First gear in a driven tool holder for lathes. It must turn a second, parallel shaft 5/3 times as fast as its own.

Heights count upward from the lower face of the mating teeth:
- Mate: 24 teeth, module 1.25, 20° pressure angle, 8 mm wide, on a centre distance of 40 mm.
- Own shaft: 12 mm with two flats 9.5 mm apart, ending at 3.7. An M5 button-head screw and a 15 x 1 mm washer close it from below.
- Ball bearing: 12 mm bore, lower face at 13.5. The gear must clamp its inner ring, through a circlip that leaves 19.8 mm free.
- Room for the teeth: 54 mm across, from −1 to 8.5.
- The gear is lowered into mesh from above, unseen.
- 18 Nm, 5,000 rpm, in semi-fluid grease; 0.08 mm backlash.
- 300 a year.

Ratio and centre distance settle the teeth: 24 x 5/3 = 40, and 1.25 x (40 + 24) / 2 = 40 mm. The tips come to 52.5 mm, 0.75 mm clear of the room's wall.

The gear is hobbed from 16MnCr5 and case hardened, with the flanks finished afterwards to hold the backlash. The tooth force is 18 Nm / 25 mm = 720 N on an 8 mm face.

An 18 mm hub rises to 13.5. It passes inside the circlip and presses on the bearing's inner ring. Underneath, a 15.5 mm recess 3.5 mm deep takes the washer and most of the screw's head, since there is only 1 mm below the teeth.

The tips are chamfered 0.8 mm at the lower end, the one that enters the mesh first.

The part in CadQuery (millimetres):

```python
"""Input gear. The lower face of the teeth, height 0 in the brief, lies at z = 52.5 here."""

from math import acos, copysign, cos, pi, radians, sin, tan
import cadquery as cq

FACE = 86
SPUR_MODULE = 1.25
INPUT_TEETH = 40
SPUR_Z = 52.5
SPUR_W = 8
SPUR_PRESSURE = 20
BACKLASH = 0.08
TOOTH_CHAMFER = 0.8
SMALL_SEAT = (12, 9.5)
INPUT_BRG = 66
COUPLING_TOP = FACE + 59
WASHER_ROOM = 15.5
INPUT_FLOOR = 56
INPUT_HUB = 18


def turned(outline):
    return (
        cq.Workplane("XZ")
        .polyline([(d / 2, z) for d, z in outline])
        .close()
        .revolve(360, (0, 0, 0), (0, 1, 0))
    )


def flatted_bore(seat):
    flats = cq.Workplane("XY").box(seat[1], seat[0], COUPLING_TOP, centered=(True, True, False))
    return cq.Workplane("XY").circle(seat[0] / 2).extrude(COUPLING_TOP).intersect(flats)


def spur_outline(teeth, start):
    """Involute teeth; the first lies at the angle start."""
    pitch = SPUR_MODULE * teeth / 2
    base, root, tip = pitch * cos(radians(SPUR_PRESSURE)), pitch - 1.25 * SPUR_MODULE, pitch + SPUR_MODULE

    def involute(r):
        angle = acos(min(1, base / r))
        return tan(angle) - angle

    def flank(r, side, tooth):
        half = (pi * SPUR_MODULE - BACKLASH) / 4 / pitch + involute(pitch) - involute(r)
        angle = radians(start + 360 * tooth / teeth) + side * half
        return (r * cos(angle), r * sin(angle))

    radii = [root + (tip - root) * k / 6 for k in range(7)]
    outline = cq.Workplane("XY", origin=(0, 0, SPUR_Z)).moveTo(*flank(root, -1, 0))
    for n in range(teeth):
        outline = (
            outline.spline([flank(r, -1, n) for r in radii[1:]], includeCurrent=True)
            .threePointArc(flank(tip, 0, n), flank(tip, 1, n))
            .spline([flank(r, 1, n) for r in radii[-2::-1]], includeCurrent=True)
            .threePointArc(flank(root, 0, n + 0.5), flank(root, -1, n + 1))
        )
    return outline.close()


def spur_blank(teeth, entry, back):
    """The tips are chamfered at the end that slides into mesh."""
    tip = SPUR_MODULE * (teeth + 2)
    return [(tip - 2 * TOOTH_CHAMFER, entry), (tip, entry + copysign(TOOTH_CHAMFER, back - entry)), (tip, back)]


def spur_teeth(teeth, start, blank):
    (d, entry), (tip, full), _ = blank
    chamfer = turned([(d, entry), (2 * tip - d, 2 * full - entry), (2 * tip - d, entry)])
    return spur_outline(teeth, start).extrude(SPUR_W).cut(chamfer)


INPUT_RIM = spur_blank(INPUT_TEETH, SPUR_Z, SPUR_Z + SPUR_W)

hub = cq.Workplane("XY", origin=(0, 0, SPUR_Z)).circle(INPUT_HUB / 2).extrude(INPUT_BRG - SPUR_Z)
washer_room = cq.Workplane("XY", origin=(0, 0, SPUR_Z)).circle(WASHER_ROOM / 2).extrude(INPUT_FLOOR - SPUR_Z)

gear = (
    spur_teeth(INPUT_TEETH, 0, INPUT_RIM)
    .union(hub)
    .cut(washer_room)
    .cut(flatted_bore(SMALL_SEAT))
)

result = gear
```
